If a bucket breaks off the rotor at 5,000 rpm, this ring must stop it: 0.52 kg at 61 m/s, about 970 J.

Datum: rotor axis, top of the chassis floor; angles anticlockwise from the right. The buckets fly at 179 mm height. Between them and the ring is a 1 mm stainless bowl, 176 mm in outside radius, with its floor's underside at 87 mm. The bowl's flange rests on the ring at 250 mm height and is flat from 180 to 187 mm radius.

The 5 mm floor has three slots, 21 × 5 mm, at 183 mm radius (90, 210, 330°). The lid lock's gearbox comes within 188 mm of the axis.

Cooling air must pass from the rear to the motor under the bowl. Cables enter at 30, 90 and 150°, 25 mm up, in snap bushings for 20 mm holes and walls up to 4.8 mm. 2,000 a year.

The ring works by stretching, so I chose ductile S235, 4 mm thick. Its volume is about 2π × 183 × 4 × 250 = 1.15 million mm³. At 235 MPa, 970 J stretches all of it by 0.4%, or a tenth of it by 4%. A burst test must confirm this.

An inside radius of 181 mm clears the bend under the bowl's flange, and the outside at 185 mm leaves 3 mm to the gearbox. The 250 mm height fills the space from floor to flange, so the ring also carries the bowl.

Eighteen 20 mm holes let air and cables through the rear half. The upper row ends 65 mm up, below the bowl's floor and any bucket's path. One size serves air and cable bushings alike.

Holes and tabs are laser-cut flat, then the strip is rolled and butt-welded at the front, away from the holes. Three tabs, 4.5 mm deep, set the ring in the floor without standing out below. Stitch welds round the outside then hold it to the floor, as the tabs alone would not keep it there when a bucket strikes.

The model, in CadQuery:

```python
"""Guard ring."""

import cadquery as cq

DECK = 275
FOOT_H, CHASSIS_T, SKIN_T = 15, 5, 1.5
FLOOR = FOOT_H + CHASSIS_T
BOWL_T = 1
SEAL_T = 2.5
BOWL_TOP = DECK - SKIN_T - SEAL_T
GUARD_R, GUARD_T, GUARD_H = 181, 4, BOWL_TOP - BOWL_T - FLOOR
CABLE_HOLE = 20
GUARD_ROWS = (45, 75)
GUARD_HOLES = range(30, 151, 15)
GUARD_TABS, GUARD_TAB = (90, 210, 330), (6, 4.5)  # degrees wide and deep; they set the ring in the floor

# rolled and butt welded at the front
ring = (
    cq.Workplane("XY", origin=(0, 0, -GUARD_TAB[1]))
    .circle(GUARD_R + GUARD_T)
    .circle(GUARD_R)
    .extrude(GUARD_H + GUARD_TAB[1])
)

# the lower edge is cut away between the tabs
gap = (
    cq.Workplane("XZ")
    .moveTo(GUARD_R - 1, -GUARD_TAB[1] - 1)
    .rect(GUARD_T + 2, GUARD_TAB[1] + 1, centered=False)
    .revolve(360 / len(GUARD_TABS) - GUARD_TAB[0], (0, 0, 0), (0, 1, 0))
)
for a in GUARD_TABS:
    ring = ring.cut(gap.rotate((0, 0, 0), (0, 0, 1), a + GUARD_TAB[0] / 2))

holes = (
    cq.Workplane("YZ")
    .workplane(offset=GUARD_R - 8)
    .pushPoints([(0, z - FLOOR) for z in GUARD_ROWS])
    .circle(CABLE_HOLE / 2)
    .extrude(16)
)
for a in GUARD_HOLES:
    ring = ring.cut(holes.rotate((0, 0, 0), (0, 0, 1), a))

result = ring
```
